- Closes one end of a vacuum interrupter, gas-tight for life. The same part serves both ends.
- Datum: the flat, metallised end face of an alumina tube, usable from 103 to 115 mm across. The gas-tight joint to it is made in a vacuum furnace.
- The interrupter's outer end lies 19 mm beyond that face.
- In the centre, a 41.9 mm spigot fits in, gas-tight: a bellows cuff at one end, a copper stem at the other. The stem's 50 mm collar rests on the outside.
- A dished metal shield with a flat floor rests inside.
- Outside is atmospheric pressure, about 1 kN over the end; inside is high vacuum.
- 3600 a year, two for each of three interrupters.

What decides this part is the joint to the ceramic, which has to survive cooling from the brazing furnace.

- **Material:** Kovar shrinks with alumina. Ordinary steel would shrink more and strain the joint.
- **Form:** a cup, drawn from sheet and pierced. It has no seam that could leak, and 3600 a year suit a drawing tool.
- **Rim:** 111 mm outside with a 2 mm wall, so it stands edge-on in the middle of the ceramic's end face, with 2 mm of metallised face on either side for the braze. Air pressure loads it with only 970 / (π × 109 × 2) = 1.4 MPa.
- **Height:** 19 mm, as the interrupter's length asks. The inside corner has a 5 mm radius.
- **Hole:** 42.3 mm, which leaves 0.4 mm on the diameter round the spigot cold, but only about 0.1 mm at about 800 °C, to draw in the braze: the copper stem grows by 41.9 × 0.000020 × 780 = 0.65 mm and the Kovar hole by only 42.3 × 0.0000104 × 780 = 0.34 mm. As it grows, the spigot is centred to about 0.05 mm. A 42 mm hole would centre the stack better cold, but the stem would be 0.2 mm too large for it hot, with no gap for the braze. The bellows' stainless cuff grows nearly as much as the stem, so one hole suits both ends.
- **Finish:** cleaned for vacuum, with no coating.

The part in CadQuery (millimetres):

```python
"""End cap. Its outer face lies on z = 0; its rim, at z = 19, meets the ceramic."""

import cadquery as cq

CAP_H = 19
CAP_T = 2
CAP_D = 111
CAP_HOLE = 42.3  # leaves the 41.9 spigot a braze gap of 0.1 at brazing heat
CAP_RADIUS = 5  # inside the bend

result = (
    cq.Workplane("XY")
    .circle(CAP_D / 2)
    .extrude(CAP_H)
    .edges("<Z")
    .fillet(CAP_RADIUS + CAP_T)
    .faces(">Z")
    .shell(-CAP_T)
    .cut(cq.Workplane("XY").circle(CAP_HOLE / 2).extrude(CAP_T, both=True))
)
```
